A lift-out rack carries twelve glass tubes by their collars in its top plate. The tubes hang loose there, and we need a second level to keep them upright on the way into their wells.

Measure down from the top plate's upper face. The new level's upper face is to be at 19 mm. The rack is 1 mm stainless; its long flanges hang down to 14 mm and stand 186 mm apart inside, and its legs leave 318 mm between them.

The tubes are 38 ±0.2 mm, in three rows of four at 60 mm pitch. Their 14 mm tails end 95 mm down and must find wells with 43 mm mouths. The top plate's holes are 40 mm. Two handles of 4 mm wire end here, at 138 mm either side of the middle and 50 mm fore and aft. The loaded rack weighs 27 N. It lives in warm solvent vapour.

A second plate with the same holes as the first keeps each tube upright without touching the glass hard. I use 1 mm 304, laser cut, 310 x 186 mm, with the twelve holes at 40 mm.

The smallest glass has 2.2 mm of play in each plate, and the holes' far edges are 20 mm apart. It can lean 2.2 / 20, about 1 in 9, which puts the tail's end some 9 mm off centre. With its own 7 mm radius that is 16 mm, inside the well's 21 mm.

The long edges are bent up 15 mm. They lie against the rack's flanges and overlap them by 9 mm, enough for spot welds. This closes the two sheets into a stiff box section.

Four holes of 4.2 mm take the handles' wires. Welded here as well as above, each wire is held at two levels and can't rock.

The part in CadQuery (millimetres):

```python
"""Rack shelf. z = 0 is its underside, 20 mm below the upper face of the rack's top plate; z points up."""

import cadquery as cq

SHEET = 1
BEND_R = 1.5
WELL_PITCH = 60
COLUMNS, ROWS = [WELL_PITCH * (k - 1.5) for k in range(4)], [WELL_PITCH * (k - 1) for k in range(3)]
WELLS = [(x, y) for y in ROWS for x in COLUMNS]
RACK_X = 160
RACK_W = 188
RACK_HOLE = 40
SHELF_DROP = 19
HANDLE_X = 138
HANDLE_SPAN = 100
HANDLE_D = 4
SIDES = (-1, 1)


def corners(width, height):
    return [(sx * width / 2, sy * height / 2) for sy in SIDES for sx in SIDES]


y, top = RACK_W / 2 - SHEET, SHELF_DROP - 4
length = 2 * (RACK_X - 5)

inside = (
    cq.Workplane("XY", origin=(0, 0, SHEET))
    .box(length, 2 * (y - SHEET), top, centered=(True, True, False))
    .edges("|X and <Z")
    .fillet(BEND_R)
)

shelf = (
    cq.Workplane("XY")
    .box(length, 2 * y, top, centered=(True, True, False))
    .edges("|X and <Z")
    .fillet(BEND_R + SHEET)
    .cut(inside)
    .pushPoints(WELLS)
    .circle(RACK_HOLE / 2)
    .cutThruAll()
    .pushPoints(corners(2 * HANDLE_X, HANDLE_SPAN))
    .circle((HANDLE_D + 0.2) / 2)
    .cutThruAll()
)

result = shelf
```
